- Finger lever of a hand-held water gun; pushes a valve pin.
- Datum: pivot axis; x up, y back toward the grip.
- Pivot: 5 mm dowel, between case bosses 20.6 mm apart; swing 12.6°.
- Striker: 5 x 20 hardened dowel centred at (-9.2, 6.0); takes 1 kN from the valve pin.
- Rest stop: case rib at (-10.7, -6.5).
- Fingers: four, between x -40 and -135, middle at -89, front near y 50. 123 N to open, 400 N in a clench.
- Safety catch: hinged at (-119.2, 65.0) on a 3 mm pin; folds 50 mm toward the pivot along the back, at y 68.5; opens 65° and needs a stop there. Its sides run from 8.15 to 11 mm off the mid-plane, with detent notches 4.6 mm from the hinge.
- Moulds may have one side slide.
- Outdoors, wet; 50,000 a year.

Length does the work here: 89 mm to the fingers against 11 mm to the striker turns 1 kN into 123 N. That calls for a stiff, light lever, so it is PA6-GF30, injection moulded 20 mm wide.

A solid moulding would sink and warp. Pockets from both sides core the bend down to a 3 mm web, and one slide hollows the finger piece from behind, leaving 2 mm cross ribs between most of its cells. The front stays smooth for the fingers.

The valve pin would dig into plastic, so it meets the steel striker, pressed into a 4.9 mm seat that wraps three quarters of it. The pivot bore is 5.2 mm at its middle and opens outward with the draft.

Near the tip the cheeks step in to 7.8 mm to take the catch's sides. A nub 0.75 mm high on each cheek clicks into the catch's notches, and the end of a cut-out stops it at 65°.

The part in CadQuery (millimetres):

```python
"""Trigger."""

from math import asin, cos, radians, sin, sqrt, tan
import cadquery as cq

DRAFT = 1.5
RIB_DRAFT = 0.6
RAKE, CROSS_Y, CROSS = 33, 89.5, -13  # valve axis against the outlet axis, and where the two cross
SEAT_BORE = 6
SEAT_FACE = -5
BALL = 7.94
FREE_PLAY = 0.35
PIN_LONG = 50
CUP = 3.2
CUP_SLOPE = 15
CUP_DEEP = CUP / 2 * tan(radians(CUP_SLOPE))
BALL_AT = SEAT_FACE + sqrt(BALL**2 - SEAT_BORE**2) / 2
PIN_END = BALL_AT - BALL / 2 / cos(radians(CUP_SLOPE)) + CUP_DEEP - PIN_LONG
VALVE = cq.Location((0, CROSS_Y, 0), (0, 0, 1), -RAKE) * cq.Location((0, -CROSS, 0))  # the body's frame: y along the valve, -x down the grip
TRIGGER_HALF = 10
DOWEL = 5
PIVOT_PLAY = 0.2
ARM = 11
STRIKER, PIVOT = ((VALVE * cq.Location((x, PIN_END - FREE_PLAY - DOWEL / 2, 0))).toTuple()[0] for x in (0, ARM))
LATCH_AT = (-135, 110)
LATCH_EAR = 6
LATCH_PLATE = 3.5
LATCH_SIDE = 3
LATCH_SWING = 65
LATCH_PIN = 3
CHEEK = 7.8
NUB, NUB_HIGH, NUB_RADIUS = 2.4, 0.75, 4.6  # detent: a nub on each cheek drops into one notch of the ear when folded, and another when set
CHANNEL = 5.6
HUB_Y = 38.5
STRIKER_GRIP = 0.1
TRIGGER_BACK = LATCH_AT[1] + LATCH_PLATE
TRIGGER = [  # x, y, blend, edge
    (-10.5, HUB_Y, 6, 1), (-10.5, 51, 6, 1), (-20.5, 51, 1.5, 1), (-33.5, 57.5, 6, 1), (-43.5, 95, 20, 1), (-82, TRIGGER_BACK, 12, 1),
    (-160, TRIGGER_BACK, 13, 1.5), (-161.5, 94, 3, 1.5), (-156, 93, 2, 2), (-151, 99, 5, 3.5), (-56, 93, 22, 4), (-47, 53, 10, 2),
    (-29, HUB_Y, 2, 1)]
TRIGGER_POCKETS = [[(-61.5, 101, 1), (-63.5, 95, 1), (-53.5, 85.5, 1), (-48, 88, 1), (-54, 96, 8)],
                   [(-52, 82.5, 1), (-46, 67.5, 1), (-40.5, 68, 1), (-46, 84.5, 1)],
                   [(-45.5, 65, 1), (-42.5, 56, 1), (-37, 60, 1), (-40, 65.5, 1)],
                   [(-41.5, 53.5, 1), (-28.5, 43, 2), (-22, 42.5, 0.8), (-22, 45, 0.8), (-28, 45, 3), (-32, 52, 1), (-36, 55.5, 1)]]
TRIGGER_CHANNELS = [(-158.5, -154.5, 97), (-155, -146, 101.5), (-144, -113, 101.5), (-111, -88, 99.5), (-86, -75, 98), (-75.5, -66, 96.5)]  # from x, to x, floor y
EDGE_STEPS = 10  # strips across each rounded edge


def plan(corners):
    """A flat outline from (x, y, radius) corners."""
    face = cq.Face.makeFromWires(cq.Wire.makePolygon([cq.Vector(x, y, 0) for x, y, _ in corners], close=True))
    for x, y, radius in corners:
        corner = min(face.Vertices(), key=lambda v: (v.Center() - cq.Vector(x, y, 0)).Length)
        face = face.fillet2D(radius, [corner])
    return face


def drafted(face, z0, z1, draft=RIB_DRAFT):
    """An outline drawn from z0 to z1, narrowing as it goes."""
    return cq.Solid.extrudeLinear(face.moved(cq.Location((0, 0, z0))), cq.Vector(0, 0, z1 - z0), draft)


def polar(radius, angle):
    return radius * cos(angle), radius * sin(angle)


def contour(rows, insets, heights):
    """Control points of each corner and side of a plan, with every corner moved in and lifted by its own amounts."""
    corners, moved, spans = [cq.Vector(r[0], r[1], 0) for r in rows], [], []
    for i, p in enumerate(corners):
        a, b = (cq.Vector(0, 0, 1).cross(v.normalized()) for v in (p - corners[i - 1], corners[(i + 1) % len(rows)] - p))
        moved.append(p + (a + b) * (insets[i] / (1 + a.dot(b))) + cq.Vector(0, 0, heights[i]))
    for i, (p, q) in enumerate(zip(moved[-1:] + moved, moved)):
        length = max((corners[i] - corners[i - 1]).Length, rows[i - 1][2] + rows[i][2])
        spans.append([p + (q - p) * (rows[i - 1][2] / length), q - (q - p) * (rows[i][2] / length)])
    return [run for i, span in enumerate(spans) for run in ([spans[i - 1][1], moved[i - 1], span[0]], span)]


def skin(rows):
    """Half a moulded body: drafted flanks, rounded edges and a flat crown."""
    slope, tops = tan(radians(DRAFT)), [TRIGGER_HALF] * len(rows)
    shoulders = [TRIGGER_HALF - r[3] for r in rows]
    foot, shoulder, knee = (contour(rows, [z * slope for z in zs], zs) for zs in ([0] * len(rows), shoulders, tops))
    crown = contour(rows, [r[3] + z * slope for r, z in zip(rows, tops)], tops)

    rings = [foot]
    for step in range(EDGE_STEPS + 1):
        t = step / EDGE_STEPS
        rings.append([
            [s * (1 - t) ** 2 + k * (2 * t * (1 - t)) + c * t**2 for s, k, c in zip(*runs)]
            for runs in zip(shoulder, knee, crown)
        ])

    faces = [
        cq.Face.makeFromWires(cq.Wire.assembleEdges([cq.Edge.makeBezier(run) for run in ring]))
        for ring in (rings[0], rings[-1])
    ]
    for lower, upper in zip(rings, rings[1:]):
        for low, high in zip(lower, upper):
            faces.append(cq.Face.makeRuledSurface(cq.Edge.makeBezier(low), cq.Edge.makeBezier(high)))
    return cq.Solid.makeSolid(cq.Shell.makeShell(faces))


def channel(x0, x1, floor, mouth, half):
    """A drafted hollow along y, from its floor to its mouth."""
    return (
        cq.Workplane("XZ", origin=((x0 + x1) / 2, mouth, 0))
        .rect(x1 - x0, 2 * half)
        .extrude(mouth - floor, taper=RIB_DRAFT)
    )


def dowel_hole(at, d):
    """A round hole that widens from the middle plane outwards."""
    high = TRIGGER_HALF + 1
    return cq.Solid.makeCone(d / 2, d / 2 + high * tan(radians(RIB_DRAFT)), high, cq.Vector(at[0], at[1], 0))


def latch_notch(room):
    """The hollow for the latch's heel, widening outwards."""
    start, end = radians(90), radians(90 + LATCH_SWING)
    middle = (start + end) / 2
    outlines = []
    for z in (0, TRIGGER_HALF):
        grow = z * tan(radians(RIB_DRAFT))
        inner, outer = LATCH_PLATE - 0.2 - grow, room + grow
        a, b = asin(grow / inner), asin(grow / outer)
        outlines.append(
            cq.Workplane(origin=(*LATCH_AT, z))
            .moveTo(*polar(inner, start - a))
            .threePointArc(polar(inner, middle), polar(inner, end + a))
            .lineTo(*polar(outer, end + b))
            .threePointArc(polar(outer, middle), polar(outer, start - b))
            .close()
            .val()
        )
    return cq.Solid.makeLoft(outlines, True)


def make_trigger():
    """Drawn at rest, x up and y back; the origin is not the pivot axis, which stands at (-15.8, 45.0). The striker is pressed into a cored seat that wraps three quarters of it."""
    room = LATCH_EAR + 0.4
    trigger = cq.Workplane(obj=skin(TRIGGER))
    for pocket in TRIGGER_POCKETS:
        trigger = trigger.cut(drafted(plan(pocket), TRIGGER_HALF + 0.1, 1.5, 1))

    # rebate for the latch's sides
    rebate = cq.Workplane(origin=(*LATCH_AT, CHEEK)).circle(room).extrude(3)
    rebate = rebate.union(
        cq.Workplane(origin=(*LATCH_AT, CHEEK))
        .polyline([(-room, 0), (0, -LATCH_SIDE - 0.5), (70, -LATCH_SIDE - 0.5), (70, 9), (-room, 9)])
        .close()
        .extrude(3)
    )
    trigger = trigger.cut(rebate)

    trigger = trigger.cut(latch_notch(room))  # its end stops the open latch past centre
    trigger = trigger.cut(dowel_hole(PIVOT, DOWEL + PIVOT_PLAY))
    nub_x, nub_y = polar(NUB_RADIUS, radians(LATCH_SWING / 2 - 90))
    nub_at = cq.Vector(LATCH_AT[0] + nub_x, LATCH_AT[1] + nub_y, CHEEK)
    trigger = trigger.union(cq.Workplane(obj=cq.Solid.makeCone(NUB / 2, NUB / 2 - NUB_HIGH, NUB_HIGH, nub_at)))
    trigger = trigger.cut(dowel_hole(STRIKER, DOWEL - STRIKER_GRIP))
    trigger = trigger.mirror("XY", union=True)
    for c in TRIGGER_CHANNELS:
        trigger = trigger.cut(channel(*c, TRIGGER_BACK + 1, CHANNEL))
    return trigger.cut(cq.Workplane(origin=(*LATCH_AT, 0)).circle(LATCH_PIN / 2).extrude(TRIGGER_HALF + 1, both=True))


result = make_trigger()
```
